Four status lamps on a circuit board must show at the front of a display panel. The panel's wall is 2 mm thick and has four 3.2 mm holes in a vertical line, 9 mm apart. Measured back from its outer face, the board's surface lies at 8 mm; the lamps stand under 1.2 mm high on it, in line with the holes, and must not be touched. A display module begins 9 mm to one side of the holes' line. The part is glued to the back of the wall, works indoors at up to 40 °C and must be flame-retardant. One goes into each cabinet, 800 a year.

Four separate rods would each have to be placed and glued. One moulding in clear, flame-retardant polycarbonate brings all four at the right pitch.

The rods are 3 mm thick, which leaves 0.1 mm all round in the holes. They are 6.5 mm long: flush with the panel's face in front, and ending 1.5 mm above the board, clear of the lamps.

A bar 36 × 6 × 1.5 mm joins them. It lies against the back of the wall, so it sets the depth and gives the glue its area. It reaches only 3 mm to each side of the holes' line and stays clear of the display. The bar can carry a little light from one lamp to the next; I keep it thin and accept that. The mould is filled from the bar's end, away from the visible faces.

The part in CadQuery (millimetres):

```python
"""Light pipe. The panel's outer face lies at y = -54.5, and y runs back from it toward the board. The holes' line is x = 0, with z up."""

import cadquery as cq

FASCIA_Y = -54.5
FASCIA_T = 2
DISPLAY_BOARD_Y = -46.5
LAMP_PITCH = 9
LAMP_D = 3
PIPE_BAR_T = 1.5

bar = (
    cq.Workplane("XZ", origin=(0, FASCIA_Y + FASCIA_T, 0))
    .rect(6, 4 * LAMP_PITCH)
    .extrude(-PIPE_BAR_T)
)

pipes = (
    cq.Workplane("XZ", origin=(0, FASCIA_Y, 0))
    .rarray(1, LAMP_PITCH, 1, 4)
    .circle(LAMP_D / 2)
    .extrude(FASCIA_Y - (DISPLAY_BOARD_Y - 1.5))
)

result = bar.union(pipes)
```
